Ten cranks a year, please, for the elbow drive of a wearable brace used indoors.

The crank turns with a servo's hub and pulls a rod. From the servo's axis, the rod's pin lies 105 mm out. The hub's flat top is 24 mm round, with an arm along the crank. It has M3 threads on a 16 mm circle at 45°, 135°, 225° and 315° to the crank's line, another 24 mm out on that line, and an M4 screw in the middle.

The pin has an M4 stud and an 8 mm hexagon collar, which seats on the side toward the arm. The rod's middle runs 7.75 mm from that face. The servo gives up to 9 N m. The worst rod force is 265 N, at 19° to the crank's line. Keep the outer side flat, since sleeves and chair arms pass close by.

Both neighbours seat on one plane, so the crank is a flat link: 3 mm of 7075-T6, laser cut with round ends, then tumbled and anodised. The pin's hole is drilled to 4.1 mm for the M4 stud, because its position sets the linkage. The screw holes are plain clearance, 3.4 and 4.5 mm.

The width of 24 mm matches the hub. The section at the outer hub screw decides the strength, with 20.6 mm of metal left. Across the crank, 86 N at 81 mm gives 7 N m and 24 MPa. Along it, 250 N acts 9.25 mm from the plate's middle and bends the plate out of plane with 2.3 N m, or 75 MPa. Together that is about 100 MPa, a fifth of this alloy's yield.

The model, in build123d:

```python
"""Crank."""

import math
from build123d import *

CRANK_L, CRANK_W, PLATE_T = 105, 24, 3
PIVOT_HOLE = 4.1
HUB_CIRCLE = 16
HUB_ARM = 24
CLEAR = {3: 3.4, 4: 4.5, 5: 5.5}  # clearance holes


def polar(r, angle):
    return Vector(r * math.cos(math.radians(angle)), r * math.sin(math.radians(angle)))


HUB_HOLES = [*(polar(HUB_CIRCLE / 2, a) for a in range(45, 360, 90)), Vector(HUB_ARM, 0)]

with BuildPart() as crank:
    with BuildSketch():
        with Locations((CRANK_L / 2, 0)):
            SlotCenterToCenter(CRANK_L, CRANK_W)
        Circle(CLEAR[4] / 2, mode=Mode.SUBTRACT)
        with Locations(*HUB_HOLES):
            Circle(CLEAR[3] / 2, mode=Mode.SUBTRACT)
        with Locations((CRANK_L, 0)):
            Circle(PIVOT_HOLE / 2, mode=Mode.SUBTRACT)
    extrude(amount=PLATE_T)

result = crank.part
```
